Please design the scale that shows drilling depth on a benchtop drill press. It sits on the outside of the depth ring, which is 60 mm in diameter and turns with the feed shaft. One turn of the shaft is more than the full feed: 60 mm of drilling takes 327.4°. Seen from the handles, the ring turns anticlockwise as the drill goes down. It also carries the depth stop, so the mark must read the depth left to drill, and 0 at the stop.

The user reads it against a mark on the head's face. The ring's edge lies 1 mm from that face, and the first 0.5 mm of the ring is chamfered. From the ring's edge there are 11.5 mm along the axis before the wings of the clamp knob sweep past.

The scale must show single millimetres and stay legible among metal chips, oil and wiping hands. It carries no load. Volume is 10,000 a year.

Depth is read in millimetres on a 60 mm ring, so each millimetre is 327.4 / 60 = 5.46° of arc, or 2.9 mm on the scale's face. That is wide enough to read single lines.

I cut the strip from 0.6 mm aluminium by laser, engrave it in the same job and roll it to the ring's diameter. Rolling stretches the outer face by only 0.3 / 30.3, about 1%. The 61 lines are cut 0.2 mm deep, so wiping does not remove them. They start at the edge beside the head's mark. Every fifth is 4.5 mm long, the others 2.5 mm.

Without figures, nobody can tell 20 mm from 30 mm except by counting lines round the ring. So every tenth line carries its figure, from 0 to 60, 2.5 mm high and cut as deep as the lines. The figures stand upright for a user in front of the drill, who has the head on the left and the handles on the right. That way two digits lie side by side along the axis, so each is only 1.2 mm wide. With 0.4 mm before each digit they take 3.2 mm of the 3.5 mm between the long lines and the strip's other edge. In the program, 0 belongs to the line at -163.7° and 60 to the line at +163.7°, so the reading falls as the drill goes down.

The strip is 8 mm wide, which stays clear of the knob. It wraps 356° and leaves a gap of about 2 mm, so its ends cannot meet and lift it off the ring. Two 2.2 mm rivet holes stand 8° beyond the end lines, one at each side of the gap.

The part in build123d (millimetres):

```python
"""Depth scale. Graduated in millimetres of feed.

Origin: on the ring's axis, level with the strip's edge beside the head, which lies 0.5 mm in from the ring's edge. z points away from the head.
"""

from math import cos, degrees, radians, sin
from build123d import *

X, Y, Z = Vector(1, 0, 0), Vector(0, 1, 0), Vector(0, 0, 1)
CUT = Mode.SUBTRACT
MODULE = 1.5
SCALE_T = 0.6
SCALE_HOLE = 2.2
STROKE = 60
PINION_TEETH = 14
PINION_R = MODULE * PINION_TEETH / 2
FEED_TURN = degrees(STROKE / PINION_R)
RING_D = 60
DEPTH_SCALE_W = 8
DEPTH_SCALE_ARC = 178
DEPTH_SCALE_RIVET = 172
DEPTH_TICKS = {FEED_TURN * (mm / STROKE - 0.5): 2.5 if mm % 5 else 4.5 for mm in range(STROKE + 1)}
FIGURE_W, FIGURE_H, FIGURE_LINE, FIGURE_GAP = 1.2, 2.5, 0.3, 0.4  # of each digit; the gap lies before it
BARS = {"a": (0, 1), "b": (1, 0.5), "c": (1, -0.5), "d": (0, -1), "e": (-1, -0.5), "f": (-1, 0.5), "g": (0, 0)}  # the strokes' middles, in half widths and heights
FIGURES = ("abcdef", "bc", "abdeg", "abcdg", "bcfg", "acdfg", "acdefg")  # the strokes of 0 to 6


def polar(r, angle, z=0):
    return Vector(r * cos(radians(angle)), r * sin(radians(angle)), z)


def at(origin, way=Z, x_dir=None):
    """A place whose z axis points along way."""
    return Plane(origin, x_dir or (Y if abs(way.X) > 0.999 else X - way * way.X), way).location


def boss(start, way, d, length, taper=0, mode=Mode.ADD):
    with BuildSketch(Plane(at(start, way))) as disc:
        Circle(d / 2)
    extrude(disc.sketch, length, taper=taper, mode=mode)


def drill(start, way, d, depth):
    boss(start, way, d, depth, mode=CUT)


d = RING_D
width = DEPTH_SCALE_W
arc = DEPTH_SCALE_ARC
ticks = DEPTH_TICKS
rivet = DEPTH_SCALE_RIVET

with BuildPart() as strip:
    with BuildSketch(Plane.XZ.rotated((0, 0, -arc))):
        with Locations((d / 2, 0)):
            Rectangle(SCALE_T, width, align=Align.MIN)
    revolve(axis=Axis.Z, revolution_arc=2 * arc)
    for angle, length in ticks.items():
        with Locations(Rot(0, 0, angle) * Pos(d / 2 + SCALE_T, 0, 0)):
            Box(0.4, 0.4, 2 * length, mode=CUT)
    for tens, angle in enumerate(list(ticks)[::10]):  # figures, upright with the head on the left
        with BuildSketch(Plane(polar(d / 2 + SCALE_T - 0.2, angle), Z, polar(1, angle))):
            for k, digit in enumerate(str(10 * tens)):
                middle = ticks[angle] + (k + 1) * FIGURE_GAP + (k + 0.5) * FIGURE_W
                for bar in FIGURES[int(digit)]:
                    x, y = BARS[bar]
                    with Locations((middle + x * (FIGURE_W - FIGURE_LINE) / 2, y * (FIGURE_H - FIGURE_LINE) / 2)):
                        Rectangle(FIGURE_LINE if x else FIGURE_W, (FIGURE_H + FIGURE_LINE) / 2 if x else FIGURE_LINE)
        extrude(amount=0.4, mode=CUT)
    for side in (-1, 1):
        drill((0, 0, width / 2), polar(1, side * rivet), SCALE_HOLE, d)

result = strip.part
```
